- Lower half of a drone's slide-in battery case. It must lock in the hull and let go to a thumb.
- Datum: hull centre plane x = 0, z up; the pack leaves toward +y.
- Bay: floor top z 16.1, 1.1 thick, with a window |x| < 6, y 44 to 48.85. Ten vent slots, 2.4 x 16, run along y through it, centred on x 0, ±3.8 and ±7.6, y 13.5 and 32.5. Front stop y −0.95, where the guides are 31 apart. Aft of y 51.5 the underside is open; the case closes the hull there, down to z 15 and back to y 73.4.
- Lid: meets at z 22. Its loops hang at x ±15.4, y 9 and 63, with windows 3.4 wide down to z 18.6.
- Cell: 28 x 62, y 7.5 to 69.5, hung from the lid. With its guard it reaches down to z 18.8, swollen to 18.05. It warms in use.
- Charge board: upright, 28 x 9.5 x 0.8, y 2.7 to 3.5.
- Load: 35 g at 10 g, so 3.4 N.
- 200,000 a year.

A thumb can reach the open underside, so the latch is cut out of the tray's own floor and needs no spring. The tray is moulded in ABS, with 1.1 mm walls and a 1 mm floor at z 16.3. A slot frees an oval pad, 25 x 14 mm and ribbed for grip, and a tongue 10.2 mm wide. The tongue's barb is 0.9 mm deep and reaches 0.7 mm into the window. Its ramp lets the pack click in.

Releasing it takes 0.7 mm of lift. The floor's top is at z 17.3, so even a swollen cell leaves 0.75 mm. The tongue's tip is bevelled, so it turns no edge to the cell.

Four barbs, 0.5 mm proud, catch the lid's loops with 0.15 mm to spare, and four lugs line up the two halves. Two pairs of ribs hold the charge board upright. The floor has 32 vent slots for the cell's heat. Only 20 lie over the bay's slots; the 12 at x ±11.8 face solid floor 0.2 mm below, pass little air and can be left out. Its front edge is chamfered to ride onto the bay's floor.

The model, in CadQuery:

```python
"""Battery tray."""

import math
import cadquery as cq

WALL = 1.1
THIN = 1.0  # wall of small covers and floors
DRAFT = 1.0
PIN_DRAFT = 0.75
BELLY_Z = 15
PACK_X = 15.4
PACK = [(PACK_X, -1, 0.8), (PACK_X, 71.9, 1.2), (0, 73.8, 90)]
PACK_Z0, PACK_SEAM = 16.3, 22
SNAPS_Y = (9, 63)
SNAP_WINDOW = 3.4
SNAP_Z = 18.6
SNAP_BARB = 0.5
SNAP_PLAY = 0.15  # room past each barb, so that its loop springs in before the seam shuts
PAD_Y = 60
LATCH_ROOT = 68
BARB_Y = 48.5
BARB_H = 0.9
PACK_VENTS_X = (-7.6, -3.8, 0, 3.8, 7.6)
CHARGE_Y = 2.7
PACK_LUGS_Y = (6.5, 70.3)
BOARD_T = 0.8


def both(half):
    """The whole outline from its +x half."""
    return [*half, *[(-p[0], *p[1:]) for p in reversed(half) if p[0]]]


def oblong(x0, x1, y0, y1, r=0):
    return [(x0, y0, r), (x1, y0, r), (x1, y1, r), (x0, y1, r)]


def centred(x, y, w, h, r=0):
    return oblong(x - w / 2, x + w / 2, y - h / 2, y + h / 2, r)


def corners_of(points):
    """Each corner with its radius and the directions of the sides that meet there."""
    at = [cq.Vector(x, y) for x, y, *_ in points]
    return [
        (b, p[2] if len(p) > 2 else 0, (b - a).normalized(), (c - b).normalized())
        for p, a, b, c in zip(points, at[-1:] + at, at, at[1:] + at[:1])
    ]


def inset(points, by):
    """The convex, counterclockwise outline moved inward."""
    moved = []
    for at, r, before, after in corners_of(points):
        p = at + cq.Vector(0, 0, 1).cross(before + after) * (by / (1 + before.dot(after)))
        moved.append((p.x, p.y, r and max(r - by, 0.15)))
    return moved


def sketch(points, height=0):
    """A polygon with rounded corners."""
    outline = cq.Workplane("XY", origin=(0, 0, height))
    for i, (at, r, before, after) in enumerate(corners_of(points)):
        half = math.acos(min(before.dot(after), 1)) / 2
        reach = r * math.tan(half)
        start = at - before * reach
        outline = outline.lineTo(start.x, start.y) if i else outline.moveTo(start.x, start.y)
        if r:
            middle = at + (after - before).normalized() * (r / math.cos(half) - r)
            end = at + after * reach
            outline = outline.threePointArc((middle.x, middle.y), (end.x, end.y))
    return outline.close()


def slope(length, draft):
    return abs(length) * math.tan(math.radians(draft))


def drafted(points, z0, z1, draft=DRAFT):
    """An outline at z0 that narrows by its draft on the way to z1."""
    top = inset(points, slope(z1 - z0, draft))
    return cq.Solid.makeLoft([sketch(points, z0).val(), sketch(top, z1).val()], True)


def pads(outlines, z0, z1, draft=DRAFT):
    """Feature: drafted pads or pockets."""
    return cq.Workplane("XY").newObject([drafted(points, z0, z1, draft) for points in outlines])


def bar(points, half_width):
    """A profile in (y, z), extruded to both sides along x."""
    return cq.Workplane("YZ").polyline(points).close().extrude(half_width, both=True)


def pack_half():
    tail = both([(16.2, 70.3), (16.2, 72.1, 0.8), (0, 74, 90)])
    slots = [(s * 13.7, y) for s in (-1, 1) for y in (CHARGE_Y - 0.6, CHARGE_Y + BOARD_T + 0.6)]
    return (
        pads([both(PACK)], PACK_SEAM, PACK_Z0)
        .union(pads([tail], PACK_SEAM, BELLY_Z))  # the end that closes the tail
        .cut(pads([inset(both(PACK), WALL)], PACK_SEAM, PACK_Z0 + THIN))
        .union(
            cq.Workplane("XY", origin=(0, 0, PACK_Z0 + 0.5)).pushPoints(slots).rect(1.9, 1.1).extrude(2.3)
        )  # the board's slots
    )


def thumb_pad(grow):
    return centred(0, PAD_Y, 25 + 2 * grow, 14 + 2 * grow, 6.5 + grow)


def make_battery_tray():
    floor = PACK_Z0 + THIN

    # the slot that frees thumb pad and latch
    slot = (
        sketch(thumb_pad(0.9), PACK_Z0).extrude(THIN)
        .union(sketch(oblong(-6, 6, BARB_Y - 3.9, PAD_Y), PACK_Z0).extrude(THIN))
        .cut(sketch(thumb_pad(0), PACK_Z0).extrude(THIN))
        .cut(sketch(oblong(-5.1, 5.1, BARB_Y - 3, LATCH_ROOT + 1), PACK_Z0).extrude(THIN))
    )
    tray = pack_half().cut(slot)

    ridges = [centred(0, PAD_Y + dy, 23 - 0.28 * dy * dy, 1) for dy in (-5.4, -3.6, -1.8, 0, 1.8, 3.6, 5.4)]
    tray = (
        tray.union(pads([thumb_pad(-0.1)], PACK_Z0, PACK_Z0 - 0.5, 20))
        .union(pads(ridges, PACK_Z0 - 0.5, PACK_Z0 - 0.9, 20))
    )

    barb = [(BARB_Y - 3, PACK_Z0), (BARB_Y - 0.6, PACK_Z0 - BARB_H), (BARB_Y, PACK_Z0 - BARB_H), (BARB_Y, PACK_Z0)]
    tip = [(BARB_Y - 3, floor - 0.45), (BARB_Y, floor), (BARB_Y - 3, floor)]
    front = PACK[0][1]
    lead = [(front, PACK_Z0), (front + 1.05, PACK_Z0), (front, PACK_Z0 + 0.6)]
    tray = (
        tray.union(bar(barb, 5.1))
        .cut(bar(tip, 5.1))  # the tip turns no edge to the cell
        .cut(bar(lead, PACK_X))  # rides onto the bay's floor
    )

    snaps = [centred(s * PACK_X, y, 2 * SNAP_BARB, SNAP_WINDOW - 0.3) for s in (-1, 1) for y in SNAPS_Y]
    tray = tray.union(pads(snaps, PACK_SEAM, SNAP_Z + SNAP_PLAY, PIN_DRAFT))

    vents = (
        cq.Workplane("XY", origin=(0, 0, PACK_Z0))
        .pushPoints([(x, y) for x in PACK_VENTS_X for y in (9, 18.5, 28, 37.5)])
        .rect(1, 6.5)
        .extrude(THIN)
    )
    side_vents = (
        cq.Workplane("XY", origin=(0, 0, PACK_Z0))
        .pushPoints([(x, y) for x in (-11.8, 11.8) for y in range(10, 47, 7)])
        .rect(1, 4)
        .extrude(THIN)
    )
    tray = tray.cut(vents).cut(side_vents)

    # four lugs that locate the lid
    lugs = [centred(s * 13.7, y, 2.2, 1.3) for s in (-1, 1) for y in PACK_LUGS_Y]
    lug_tips = [centred(s * 13.45, y, 1.5, 1.15) for s in (-1, 1) for y in PACK_LUGS_Y]
    return (
        tray.union(pads(lugs, floor - 0.5, PACK_SEAM, PIN_DRAFT))
        .union(pads(lug_tips, PACK_SEAM, PACK_SEAM + 1.2))
    )


result = make_battery_tray()
```
